Under the brass holder of a spot welding electrode comes a short shank that carries the cap. The holder's flat underside is the datum; it has a 16 mm seat, 18 mm deep, in which the shank is soldered. The cap is 16 mm across, and its rim lies 46 mm below the datum. It sits on a 1:10 taper, 12 mm wide at the rim and 8 mm long, and is twisted off when worn. A 6 mm water tube runs down the middle to 54 mm, and the water returns round it. The shank is pushed with 5 kN and carries 4.1 kA rms. The yearly need is 600.

Force, current and heat all pass through a thin neck, so the shank is CuCr1Zr, which keeps its strength when warm. It is turned from bar and drilled through at 8 mm, leaving 1 mm round the water tube.

The weakest section is just above the cap, 12 mm outside and 8 mm inside: 5,000/62.8 = 80 MPa.

At the top a 15.88 mm spigot leaves 0.12 mm on the diameter for solder. It is 17.5 mm long and stops short of the seat's floor, so the 22 mm shoulder meets the holder first. The shoulder takes the thrust at 28 MPa, and in welding the solder only seals and conducts. When a cap is twisted off, the solder also keeps the shank from turning. A cap driven on with 5 kN at a friction of 0.2 presses on its taper with 5,000/(0.05 + 0.2) = 20,000 N, and comes loose at 0.2 x 20,000 x 5.8 mm = 23 N m. On 848 mm² of solder at a radius of 7.94 mm that is 3.4 MPa in shear, and tin-silver solder bears some 20.

Below 12 mm the shank narrows in a cone to 16 mm, the cap's own width, so the last 22 mm above the cap are no wider than the cap. It steps down 1 mm above the cap's rim, and so the cap tightens on its taper and not on a shoulder.

CAD program (build123d, mm):

```python
"""Upper shank. z = 0 is the holder's underside, and z points down to the cap."""

from build123d import *

HERE = Location()
RIGHT = Rot(90, 0, 0)
LEAD_IN = 0.5
WATER_WAY = 8
CAP_TAPER = (12, 11.2, 8)
UPPER_SHANK_LONG = 45
SOLDER_GAP = 0.12
UPPER_SPIGOT = (16, 18)


def cap_seat(z):
    """Half section of the taper that starts at z."""
    return [(CAP_TAPER[0] / 2, z - 1), (CAP_TAPER[0] / 2, z), (CAP_TAPER[1] / 2, z + CAP_TAPER[2]), (WATER_WAY / 2, z + CAP_TAPER[2])]


def spigot(size, z):
    """Half section of the soldered end, which runs from a shoulder at z toward -z, up into the holder."""
    r, low = (size[0] - SOLDER_GAP) / 2, z - size[1] + 0.5
    return [(WATER_WAY / 2, low), (r - LEAD_IN, low), (r, low + LEAD_IN), (r, z)]


UPPER_SHANK = [*spigot(UPPER_SPIGOT, 0), (11, 0), (11, 12), (8, 24), (8, UPPER_SHANK_LONG), *cap_seat(UPPER_SHANK_LONG + 1)]


def outline(points, radius=0):
    """A sketch of a polygon. A third number on a point, or radius for all, rounds the corner."""
    with BuildSketch() as sketch:
        with BuildLine():
            Polyline(*[p[:2] for p in points], close=True)
        make_face()
        for p in points:
            if r := p[2] if len(p) > 2 else radius:
                fillet(sketch.vertices().sort_by_distance(p[:2])[0], r)
    return sketch.sketch


def turned(points, at=HERE, mode=Mode.ADD):
    """Revolves the half section (r, z) about the z of at."""
    revolve(at * RIGHT * outline(points), Axis(at.position, at.z_axis.direction), mode=mode)


def cutter(points, at):
    return at * Solid.revolve(Face(Wire.make_polygon([(r, 0, z) for r, z in points])), 360, Axis.Z)


def drill(holes):
    """Drills, counterbores, reams and taps; a drilled hole ends in the drill's point."""
    for kinds in (("flat",), ("plain", "tap", "ream")):
        tools = []
        for h in (h for h in holes if h.kind in kinds):
            mouth = [(h.size / 2, 0), (h.size / 2, -h.length), (h.d / 2, -h.length)] if h.size else [(h.d / 2, 0)]
            tools.append(cutter([(0, 0), *mouth, (h.d / 2, -h.depth), (0, -h.depth - 0.3 * h.d * (h.kind != "flat"))], h.at))
        if tools:
            add(tools, mode=Mode.SUBTRACT)


profile = UPPER_SHANK
holes = ()

with BuildPart() as part:
    turned(profile)
    drill(holes)

result = part.part
```
